Each driven wheel of a 1 kg toy car needs an axle: two per car, 200,000 a year. Positions run outward from the car's middle plane.

- Bronze bushes, bore 3.04 mm, sit at 33.2 to 36.2 and 51.5 to 54.5 mm.
- A plastic gear, bore 2.97 mm, fills 38 to 44.5 mm and turns with the axle. The case lid's face is at 44.7 mm. Inboard of the gear, 0.9 mm is free before the case.
- The wheel's plastic hub has a blind bore of 2.47 mm from 55 to 63 mm.

The gear goes on first. Then the lid and the outer bush slide over the outer end, and the wheel is pressed on last, against an anvil that reaches the inner end through the case. The wheel carries up to 10 N at 57.5 mm and 0.1 N m, at about 330 rpm, indoors.

Gear and wheel must both grip, yet nothing rough may touch a bush. So the axle has two diameters: 3 mm where it runs and holds the gear, and 2.5 mm over the last 8 mm for the wheel. The knurl on that thinner tip slips through the outer bush without touching it. The gear has a knurl too: on a plain shank its 0.03 mm of interference, which moulding scatter and creep eat into, is no sure hold for 0.1 N m. This second knurl stands 0.1 mm proud from 38.5 to 44 mm, where no bush passes. Its ridges run along the axle, and cut their own grooves in the bore as the gear is pressed on. The model's notes call for both knurls, which are left undrawn.

A collar, 5 mm across and 0.8 mm thick, ends at 38 mm. The gear is pressed up to it, which sets its position, and an outward pull on the wheel is passed through the gear to the lid. Behind the collar a plain 3 mm tail runs in the inner bush and ends at 33 mm, where the anvil meets it.

At 200,000 a year, heading from wire forms collar and step without cutting, and rolling forms the knurls. Nickel plating keeps off rust. Peak torque puts 33 MPa of shear in the 2.5 mm tip, which is little for steel.

The model, in FreeCAD:

```python
"""Rear axle. z = 0 is the collar's outer face, 38 mm from the car's middle plane, and -z points outward."""

import FreeCAD as App
import Part
from FreeCAD import Vector

PIN = 3.0  # pivot pins and axles
PIN_TIP, PIN_TIP_L = 2.5, 8  # the knurled end of an axle is thinner, and passes through its bearings untouched
WHEEL_FACE = 67.5  # outer face of the tyres from the middle plane


def spindle(profile):
    """A body of revolution about z from its (radius, z) outline."""
    points = [Vector(r, 0, z) for r, z in profile]
    face = Part.Face(Part.makePolygon(points + points[:1]))
    return face.revolve(Vector(0, 0, 0), Vector(0, 0, 1), 360)


HUB_END = -12.5
PIN_HEAD = (5, 1)
AXLE_TIP = WHEEL_FACE + HUB_END + PIN_TIP_L
AXLE_COLLAR, AXLE_TAIL = 38, 5  # the axle gear is pressed up to the collar; the plain tail runs in the inner bush


def pin_profile(length, stepped=False, tail=0, high=PIN_HEAD[1]):
    """A headed pin; the head bears on z = 0, the shank points to -z, and a tail may stand beyond the head.
    Its knurls stand 0.1 proud, touch no bearing, and are left undrawn"""
    r, tip, head = PIN / 2, (PIN_TIP if stepped else PIN) / 2, PIN_HEAD[0] / 2
    step = [(tip, PIN_TIP_L - length - 0.2), (r, PIN_TIP_L - length + 0.2)] if stepped else []
    end = [(r, high), (r, tail - 0.5), (r - 0.3, tail), (0, tail)] if tail else [(0, high)]
    return [(0, -length), (tip - 0.3, -length), (tip, 0.5 - length), *step, (r, 0), (head, 0), (head, high - 0.3), (head - 0.3, high), *end]


# Knurled along the axle in two places: under the gear, from z = -0.5 to -6, and on the thinner tip for the wheel
AXLE_PROFILE = pin_profile(AXLE_TIP - AXLE_COLLAR, stepped=True, tail=AXLE_TAIL, high=0.8)

result = spindle(AXLE_PROFILE)
Part.show(result)
```
